Design the fixed root of a drone's arm, which carries the rotor's thrust of 74 N, applied 600 mm from the craft's centre, into the centre frame. Stations count from that centre. A bracket, made to suit this part, grips its two sides from its inner end to station 226, with fixings at 156, 188 and 219. A flat plate is fixed on top at 154 and 171. At the outer end, a coupling that is turned to suit has its shoulder at 322.5 and four M2.5 screws round it at 306. Three motor leads run along the inside. A battery corner reaches station 138. The moulded body round it narrows to a 42 mm bore and must slide freely as it warms. The yearly number is 1,200.

Bending and twist with leads inside call for a round tube, as large as the body allows. Stock 1 5/8 inch tube, 41.3 mm, leaves 0.36 mm a side in the 42 mm bore, enough for a felt band to slide on.

With a 0.9 mm wall in 6061-T6, the section modulus is 1,128 mm³. Where the bracket ends, at 226, the moment is 74 x 0.374 = 27.7 N m and the stress 25 MPa. That is low, but the diameter gives the stiffness a rotor needs.

It is sawn to 179.5 mm, from 143, just clear of the battery, to 322.5, where the coupling's shoulder bears. One jig drills both ends, so that the coupling's four 2.7 mm holes line up with the 3.1 mm rivet holes: three on each flank and two on top. The sawn edges are brushed round for the leads' sake.

The part in build123d (millimetres):

```python
"""Spar. Riveted and bonded between the cheeks of a bracket and under a gusset. The stub's end slides on a band of felt round it."""

from build123d import *

STUB_END = 320.5
STUB_GAP = 2
SPAR_D, SPAR_WALL, SPAR_FROM, SPAR_TO = 41.275, 0.9, 143, STUB_END + STUB_GAP  # 1 5/8 inch tube inside each stub
STUB_SCREWS_AT = 306
SCREW_ANGLES = (0, 90, 180, 270)
PIN_SCREW_HOLE = 2.7
SPAR_RIVETS = (156, 188, 219)
GUSSET_RIVETS = (154, 171)
SPAR_RIVET_HOLE = 3.1


def radial(station, radius):
    """Four places round an arm that lies along x; their z points outward."""
    return [Rot(a, 0, 0) * Pos(station, 0, radius) for a in SCREW_ANGLES]


def spar_rivets(flank, top):
    """On both flanks of a spar and along its top, so far out from its surface."""
    return ([spot for station in SPAR_RIVETS for spot in radial(station, SPAR_D / 2 + flank)[1::2]], [radial(station, SPAR_D / 2 + top)[0] for station in GUSSET_RIVETS])


with BuildPart() as spar:
    with BuildSketch(Plane.YZ.offset(SPAR_FROM)):
        Circle(SPAR_D / 2)
        Circle(SPAR_D / 2 - SPAR_WALL, mode=Mode.SUBTRACT)
    extrude(amount=SPAR_TO - SPAR_FROM)
    with Locations(radial(STUB_SCREWS_AT, SPAR_D / 2)):
        Cylinder(PIN_SCREW_HOLE / 2, 4 * SPAR_WALL, mode=Mode.SUBTRACT)
    with Locations(sum(spar_rivets(0, 0), [])):
        Cylinder(SPAR_RIVET_HOLE / 2, 4 * SPAR_WALL, mode=Mode.SUBTRACT)

result = spar.part
```
